- Turns a fan pod from a gear wheel in the body, and carries the pod.
- Datum: the part's inner end, 0 mm; distances run outboard.
- Gear wheel: a 35 mm bore holds it from 5 to 21 mm. Two M8 threads point inward at 13 mm, 20° either side of top.
- Two plain bushes, bore 35.06 mm, centred at 1,264 and 1,591 mm.
- Pod socket: 35 mm bore from 1,719 to 1,774 mm, with two opposed M8 threads at 1,735 mm, 90° from top.
- Two thin ribs with 35 mm bores, at 1,603.5 and 1,717.5 mm.
- Two 10.2 mm cables and one of 5 mm pass inside, and must not be touched.
- Loads: 1,412 N across it at the pod's axis, 1,919 mm; torque 190 N m at peak. It turns through 120°.
- 24 a year.

Bending is greatest at the outer bush: 1,412 N × 328 mm = 463 N m. A tube of 34.97 mm outside and 30 mm inside has a section modulus of 1,924 mm³, which gives 241 MPa; torque adds 49 MPa of shear. S235 mild steel would yield, so I use 42CrMo4.

The 30 mm bore holds the three cables side by side. The outside is ground over its full 1,774 mm, because the same diameter must pass both bushes and fit wheel, ribs and socket. It is cut from tube and chamfered at both ends.

Four reamed 5.5 mm holes take short dog-point screws, two at each end. The dogs are 2 mm long and the wall is 2.5, so they stop before the cables. At the wheel each dog carries 190 / 0.0165 / 2 = 5,760 N, or about 530 MPa on the hole's side. This also calls for the stronger steel.

CAD program (CadQuery, mm):

```python
"""Wing torque tube."""

import math
import cadquery as cq

SIDES = (1, -1)  # the two opposed screws at the pod
LEAD_IN = 0.5  # chamfer at seats and shaft ends
POD_R = 167
WINGS = {"canard": dict(pod=(1416, 1046, POD_R), dihedral=0, incidence=1.5, lift=0, root=(450, 590, 1172, 80), seam=(1072, 807, 1246, 61)),
         "wing": dict(pod=(2333, 3035, 452), dihedral=3.2, incidence=1.3, lift=5, root=(920, 2328, 3338, 130), seam=(2011, 2767, 3428, 86))}
TUBE_D = 35
TUBE_BORE = 30
TUBE_PLAY = 0.03
TUBE_END = 145
BOSS_SCREW_X = 184
DOG = (5.5, 2)
TILT_X = {"canard": 400, "wing": 460}  # from the aircraft's middle to the gear wheel
SLEEVE_ENDS, SLEEVE_LAND, SLEEVE_SCREWS = (-30, 41), 16, (-20, 20)  # the wheel's sleeve holds the tube on a short land, so that a bent tube doesn't pry at the bearings; its screws' lean
TUBE_IN = 46


def polar(radius, angle):
    return radius * math.cos(math.radians(angle)), radius * math.sin(math.radians(angle))


SLEEVE_SCREW_Z = SLEEVE_ENDS[1] - SLEEVE_LAND / 2


def tube_length(name):
    return WINGS[name]["pod"][0] - TUBE_END - TILT_X[name] + TUBE_IN


def tube_holes(name):
    """z runs outboard from the inner end, and x is up."""
    places = [*((a, TUBE_IN - SLEEVE_SCREW_Z) for a in SLEEVE_SCREWS), *((90 * s, tube_length(name) + TUBE_END - BOSS_SCREW_X) for s in SIDES)]
    holes = cq.Workplane("XY")
    for a, z in places:
        plane = cq.Plane(origin=(*polar(TUBE_D / 2, a), z), xDir=(0, 0, 1), normal=(*polar(-1, a), 0))
        holes = holes.add(cq.Workplane(plane).circle(DOG[0] / 2).extrude(6))
    return holes.combine()


def tube_profile(name):
    end, r = tube_length(name), (TUBE_D - TUBE_PLAY) / 2
    return [(r - LEAD_IN, 0), (r, LEAD_IN), (r, end - LEAD_IN), (r - LEAD_IN, end)]


def torque_tube(name):
    return (
        cq.Workplane("XZ")
        .polyline([(TUBE_BORE / 2, 0), *tube_profile(name), (TUBE_BORE / 2, tube_length(name))])
        .close()
        .revolve(360, (0, 0, 0), (0, 1, 0))
        .cut(tube_holes(name))
    )


result = torque_tube("wing")
```
